Behind a teaching robot's shoulders hangs its battery box. The piece between the two is yours.

Use the line of the shoulder bolts as y = 0, with y upward and x from the middle. Two M4 bolts at x = ±40 mm hold the piece to the shoulders, over 5 mm spacers. The battery box is 94 mm wide, reaches from y = +4 to -41 mm, and is fixed by two M4 bolts at x = ±24, y = -24 mm. It stands on 3 mm feet, which leave room for the shoulder bolts' 2.8 mm heads. It weighs about 140 g with its cells.

With the box off, pupils should see the wiring through the piece, and be able to hang more on it with M4 screws on an 8 mm grid. Keep within 110 x 60 mm. 5,000 a year; we may change the hole pattern between batches.

It has to be flat, see-through and easy to change, so it is laser cut from clear acrylic sheet. No tool has to be paid for, and a new hole pattern is only a new cutting file.

The plate is 96 x 51 mm, from y = +4 to -47 mm, and so backs the whole box. Its corners have a 3 mm radius.

Load hardly matters at 3 mm thickness. The box weighs 1.4 N, and even 30 mm behind the plate that is 42 N·mm, on a section at the bolts with about 131 mm³: 0.3 MPa.

Down each side runs a column of six 4.2 mm holes, 8 mm apart, at x = ±40 mm. The top pair takes the shoulder bolts and the rest are for pupils' additions, reached with the box off. The box's bolts use the holes at x = ±24 mm, each with a further one beside it at ±32 mm. Two 2.5 mm holes complete the pattern.

Acrylic is brittle, and only 1.9 mm stands above the top holes, so those screws must be tightened gently.

CAD program (CadQuery, mm):

```python
"""Back plate."""

import cadquery as cq

SIDES = (-1, 1)
GRID = 8
HOLE = 4.2
PLATE_W, PLATE_Y, PLATE_T, PLATE_R = 96, (-47, 4), 3, 3  # from the line of the shoulder bolts
PLATE_BOLT_X, BOX_BOLT_X, BOX_BOLT_Y, PLATE_SMALL_HOLE = 5 * GRID, 3 * GRID, -3 * GRID, (35, -2 * GRID, 2.5)


def back_plate_holes():
    """x, y and diameter of each hole."""
    small_x, small_y, small_d = PLATE_SMALL_HOLE
    half = [(PLATE_BOLT_X, -k * GRID, HOLE) for k in range(6)] + [(BOX_BOLT_X, BOX_BOLT_Y, HOLE), (BOX_BOLT_X + GRID, BOX_BOLT_Y, HOLE), (small_x, small_y, small_d)]
    return [(side * x, y, d) for side in SIDES for x, y, d in half]


plate = (
    cq.Workplane("XY", origin=(0, sum(PLATE_Y) / 2, 0))
    .box(PLATE_W, PLATE_Y[1] - PLATE_Y[0], PLATE_T, centered=(True, True, False))
    .edges("|Z")
    .fillet(PLATE_R)
)

holes = cq.Workplane("XY")
for x, y, d in back_plate_holes():
    holes = holes.moveTo(x, y).circle(d / 2)

result = plate.cut(holes.extrude(PLATE_T))
```
